A cart grill needs a side surface for a tray about 380 mm square. It carries 150 N anywhere, out to its edge, and folds down.

Sizes are from its pivot axis. Inboard is toward the grill.

- Two bracket plates, 3 mm thick with inner faces 402 mm apart, have seats for its pivots. M8 bolts through the part's sides form the pivots.
- A fixed 16 mm rod runs between the brackets, its axis 45 mm inboard and its underside 53 mm up. It stops the part from tipping.
- To fold, the user raises the outer end 12°, which lifts the pivots 8 mm, then draws the part out 54 mm and lets it hang. It must then be free of the rod.
- The grill's wall is 100 mm inboard.
- Two ribs welded underneath, just inside the brackets, carry the bending past the pivots.
- Food, grease and rain reach it. 300 a year.

Food and rain call for bare stainless steel, so the top is 2 mm 304, laser-cut and folded, with welded joints.

It reaches 412 mm out and is 414 mm wide, with a 24 mm lip. Its sides run down to the pivots outside the brackets, with 1 mm of play each side and 8.3 mm holes for the bolts.

A 400 mm wide tail continues inboard between the brackets, level with the rod's underside. With 150 N at the outer edge the tail pushes up on the rod with 150 × 412 ÷ 45 = 1,370 N. The ribs take that bending, as 2 mm sheet alone would be near its yield.

The tail is 85 mm long. In use it extends 32 mm past the rod. Raised 12°, it still clears the wall by about 5 mm, and drawn out 54 mm it swings free of the rod.

CAD program (OpenSCAD, mm):

```openscad
// Table.

$fn = 96;

THIN = 2;
CORNER = 0.5;
PLAY = 0.3;
TABLE_L = 412;
TABLE_W = 414;
TABLE_UP = 53;
TABLE_LIP = 24;
TABLE_DOWN = 16;
TABLE_EDGE = -4;
TABLE_TAIL = 85;
BRACKET_GAP = 402;
SIDES = [-1, 1];
EPS = 0.01;

// Rectangle under y = 0 with its two upper corners rounded.
module arch(width, depth, r) {
    hull() {
        for (side = SIDES)
            translate([side * (width / 2 - r), -r])
                circle(r);
        translate([-width / 2, -depth])
            square([width, depth - r]);
    }
}

// Section of a folded sheet, by its outside. The inside radius is one thickness.
module channel(width, depth, t) {
    difference() {
        arch(width, depth, 2 * t);
        translate([0, -t])
            arch(width - 2 * t, depth - t + EPS, t);
    }
}

// A sheet with its face on z = 0 and four edges folded down, lapped at the corners.
module pan(w, d, h, t) {
    // Corners that show or must be tight are welded shut and dressed; they are drawn as folded
    module fold(across, along, lap) {
        linear_extrude(along - 4 * t, center = true)
            channel(across, h, t);
        linear_extrude(along - 2 * lap, center = true)
            for (side = SIDES)
                translate([side * (across - t) / 2, -h / 2 - t])
                    square([t, h - 2 * t], center = true);
    }

    rotate([90, 0, 90]) fold(d, w, 0);
    rotate([90, 0, 0]) fold(w, d, t + CORNER);
}

module table() {
    difference() {
        translate([0, 0, TABLE_UP])
            pan(2 * TABLE_L, TABLE_W, TABLE_LIP, THIN);
        translate([TABLE_EDGE, -TABLE_W, TABLE_UP - 2 * TABLE_LIP])
            cube([2 * TABLE_L, 2 * TABLE_W, 4 * TABLE_LIP]);
    }
}

module cheek() {
    rotate([90, 0, 0])
        linear_extrude(THIN, center = true)
            difference() {
                polygon([
                    [-TABLE_L, TABLE_UP - TABLE_LIP],
                    [10, -TABLE_DOWN],
                    [13, 3 - TABLE_DOWN],
                    [13, 24],
                    [TABLE_EDGE, 40],
                ]);
                circle(d = 8 + PLAY);
            }
}

// the tail lies under the stop rod
module tail() {
    translate([0, 0, TABLE_UP - THIN])
        linear_extrude(THIN)
            offset(r = 5) offset(delta = -5)
                square([2 * TABLE_TAIL, BRACKET_GAP - 2], center = true);
}

union() {
    table();
    for (side = SIDES)
        translate([0, side * (TABLE_W - THIN) / 2, 0])
            cheek();
    tail();
}
```
